This housing carries a 100 g thermal camera on one end of a gimbal's pitch shaft. The datum is on the shaft's axis at the gimbal's middle: x along it, y aft, z up, in mm.

- Camera: body 46 x 46, from y = -26 to 61, centred on x = -59. Two M2 holes underneath at y = -10 and 14. Its cable socket faces the gimbal at y = 42; the 2.2 mm lead comes from beside the shaft.
- Shaft: ends at x = -26, in a metal bush 12 across and 12 long with a flat underneath. An M3 screw enters from below at x = -21.
- The gimbal's fixed drum ends at x = -9. A stop post 4 across stands on it to x = -15, at y = -19.8, z = 4.6. It must end the tilt at 32° up and 107° down, against 0.15 N m.
- A 24 x 11 motion sensor board, with M2 screws 18 apart in melted-in inserts 3 across and 3 long, faces the drum.
- On the side away from the gimbal, stay within 39 of the camera's axis.
- 60 a year.

Camera, shaft, sensor and stops all meet here, and the whole piece is swung by a small motor, so thin walls matter most. PA12, sintered with the shaft's bore upright and then painted, gives 0.8 mm walls with everything built in.

The camera passes through a hollow drum of 38 mm radius and 52 mm length. Its square passage is 46.6 mm wide, and two bosses below take the M2 screws. The drum ends at y = 27, so the cable socket stays in the open.

A cup reaches from the drum to 1 mm from the fixed part. Inside it a 2 mm web carries a 15 mm boss for the bush and two posts for the sensor board. A tube from below guides the M3 screw.

Two lugs between web and cup wall meet the stop post. At its radius of 20.3 mm the motor's 0.15 N m is only 7.4 N. The lead passes a 7 mm hole in the web and another in the drum's back.

CAD program (build123d, mm):

```python
"""Thermal housing. A hollow drum that the thermal camera passes through; its hub holds the sensor board and the pitch stops."""

from build123d import *

CUT = Mode.SUBTRACT
KEEP = Mode.INTERSECT
M2_HOLE = 2.4
BOND = 0.15
EDGE = 0.4
PITCH_POST_R, PITCH_POST_ANGLE, PITCH_POST, STOP_LUG = 20.3, 167, (4, 6, 2.5), 4  # the tilt's stop post: radius, angle from +y toward +z, and (diameter, length, thread); then the thickness of the lugs that it meets
PITCH_RANGE = (-30, 105)
OVERRUN = 2
PITCH_END = 26
HUB_R, HUB_NECK_R, HUB_X, HOUSING_WALL = 26.5, 23.5, 10, 0.8
HUB_BUSH_D = 12
HUB_BUSH_FLAT = 5.2
HUB_BOSS_D, HUB_BOSS_X, HUB_SCREW_X, HUB_SCREW_WAY = 15, (16, 28), 21, 6  # the nylon round a bush; the screw across bush and shaft, and the way for its head
HUB_WEB_X = -21
HUB_WEB_T = 2
SENSOR_X = -19
SENSOR_AT = (-1, 13.5)
SENSOR_PITCH = 18
THERMAL_X, THERMAL_R, THERMAL_DRUM = -59, 38, (-25, 27)
THERMAL_BOX = 46
THERMAL_SCREWS = (-10, 14)
LEAD_HOLE = 7
LEAD_HOLES = (13, -30.5)
SENSOR_SCREWS = [(SENSOR_AT[0] + side * SENSOR_PITCH / 2, SENSOR_AT[1]) for side in (-1, 1)]


def at_z(z):
    return Plane.XY.offset(z)


def at_x(x):
    return Plane.YZ.offset(x)


def at_y(y):
    """Sketches in x and z; extrudes toward the nose."""
    return Plane.XZ.offset(-y)


def circles(plane, d, places=((0, 0),)):
    with BuildSketch(plane) as sketch:
        with Locations(*places):
            Circle(d / 2)
    return sketch.sketch


def pads(plane, wide, long, radius=0, places=((0, 0),)):
    with BuildSketch(plane) as sketch:
        with Locations(*places):
            RectangleRounded(wide, long, radius) if radius else Rectangle(wide, long)
    return sketch.sketch


def bore(mouth, d, depth, above=0.01):
    """A round seat with its lead-in, sunk under a plane and cleared for some way above it."""
    r = d / 2
    with BuildPart() as room:
        section = [(0, above), (r + EDGE + above, above), (r, -EDGE), (r, -depth), (0, -depth)]
        revolve(outline(Plane(mouth.origin, mouth.x_dir, -mouth.y_dir), section), Axis(mouth.origin, mouth.z_dir))
    return room.part


def outline(plane, points, radius=0):
    with BuildSketch(plane) as sketch:
        with BuildLine():
            Polyline(*points, close=True)
        make_face()
        if radius:
            fillet(sketch.vertices(), radius)
    return sketch.sketch


def bush_section(plane, grow=0.0):
    """A hub bush from its end, flat toward -y, or its seat in a housing."""
    with BuildSketch(plane) as section:
        Circle(HUB_BUSH_D / 2 + grow)
        with Locations((0, -HUB_BUSH_FLAT - grow - 1)):
            Rectangle(HUB_BUSH_D, 2, mode=CUT)
    return section.sketch


def hub(side, deep, wall=0.0):
    """The cup by which a housing meets the drum, or with a wall the room in it."""
    mouth = HUB_X - (1 if wall else 0)
    section = [(mouth, 0), (mouth, HUB_R - wall), (HUB_X + 7 - wall / 2, HUB_R - wall), (HUB_X + 10 - wall / 2, HUB_NECK_R - wall), (deep, HUB_NECK_R - wall), (deep, 0)]
    with BuildPart() as cup:
        revolve(outline(Plane.XY, [(side * x, r) for x, r in section]), Axis.X)
    return cup.part


def shaft_boss(side):
    """A housing's boss round its bush, with a tube down to the hub's wall, and the cuts for the bush and for the head of its screw, which pins the housing too."""
    (start, end), screw = HUB_BOSS_X, [(side * HUB_SCREW_X, 0)]
    with BuildPart() as boss:
        extrude(circles(at_z(0), HUB_SCREW_WAY + 2 * HOUSING_WALL, screw), -HUB_R)
        add(hub(side, end + 2, HOUSING_WALL / 2), mode=KEEP)
        extrude(circles(at_x(side * start), HUB_BOSS_D), side * (end - start))
    with BuildPart() as cuts:
        extrude(bush_section(at_x(side * start), BOND), side * (PITCH_END - start))
        add(bore(Plane((side * start, 0, 0), z_dir=(-side, 0, 0)), HUB_BUSH_D + 2 * BOND, EDGE + 0.1))
        extrude(circles(at_z(0), HUB_SCREW_WAY, screw), -HUB_R)
    return boss.part, cuts.part


def about_y(x, section):
    """A solid of revolution about a line along Y, from radii and places."""
    with BuildPart() as body:
        revolve(outline(Plane((x, 0, 0)), section), Axis((x, 0, 0), (0, 1, 0)))
    return body.part


(front, rear), r, w = THERMAL_DRUM, THERMAL_R, HOUSING_WALL
boss, cuts = shaft_boss(-1)
saddles = [(THERMAL_X, y) for y in THERMAL_SCREWS]
with BuildPart() as lugs:
    with BuildSketch(at_x(HUB_WEB_X)):
        for angle, side in ((PITCH_RANGE[0] - OVERRUN, 1), (PITCH_RANGE[1] + OVERRUN, -1)):
            with Locations(Rotation(0, 0, PITCH_POST_ANGLE - angle) * Location((PITCH_POST_R - 0.8, side * (PITCH_POST[0] + STOP_LUG) / 2))):
                Rectangle(HUB_R, STOP_LUG, align=(Align.MIN, Align.CENTER))
    extrude(amount=-HUB_X - HUB_WEB_X)
    add(hub(-1, 33, w / 2), mode=KEEP)
with BuildPart() as housing:
    add(about_y(THERMAL_X, [(0, front), (r - 2, front), (r, front + 2), (r, rear - 2), (r - 2, rear), (0, rear)]))
    add(hub(-1, 33))
    add(about_y(THERMAL_X, [(0, front + w), (r - 2.5, front + w), (r - w, front + 2.5), (r - w, rear - 2.5), (r - 2.5, rear - w), (0, rear - w)]), mode=CUT)
    add(hub(-1, 34, w), mode=CUT)
    # The web in the hub, with a hole for the camera's lead
    with BuildSketch(at_x(HUB_WEB_X)):
        Circle(HUB_NECK_R - w / 2)
        with Locations((LEAD_HOLES[0], 0)):
            Circle(LEAD_HOLE / 2, mode=CUT)
    extrude(amount=-HUB_WEB_T)
    add([boss, lugs.part])
    extrude(circles(at_x(SENSOR_X), 5.5, SENSOR_SCREWS), HUB_WEB_X - SENSOR_X)
    extrude(circles(at_z(-THERMAL_BOX / 2), 7.5, saddles), THERMAL_BOX / 2 - r + w / 2)
    add(cuts, mode=CUT)
    extrude(circles(at_x(SENSOR_X), 3, SENSOR_SCREWS), -5, mode=CUT)
    extrude(pads(at_y(rear), THERMAL_BOX + 0.6, THERMAL_BOX + 0.6, 6, [(THERMAL_X, 0.3)]), rear - front, mode=CUT)
    extrude(circles(at_y(rear), LEAD_HOLE, [(LEAD_HOLES[1], 0)]), 2 * w, mode=CUT)
    extrude(circles(at_z(-THERMAL_BOX / 2), M2_HOLE, saddles), -3, mode=CUT)
    extrude(circles(at_z(-THERMAL_BOX / 2 - 3), 4.8, saddles), -r, mode=CUT)

result = housing.part
```
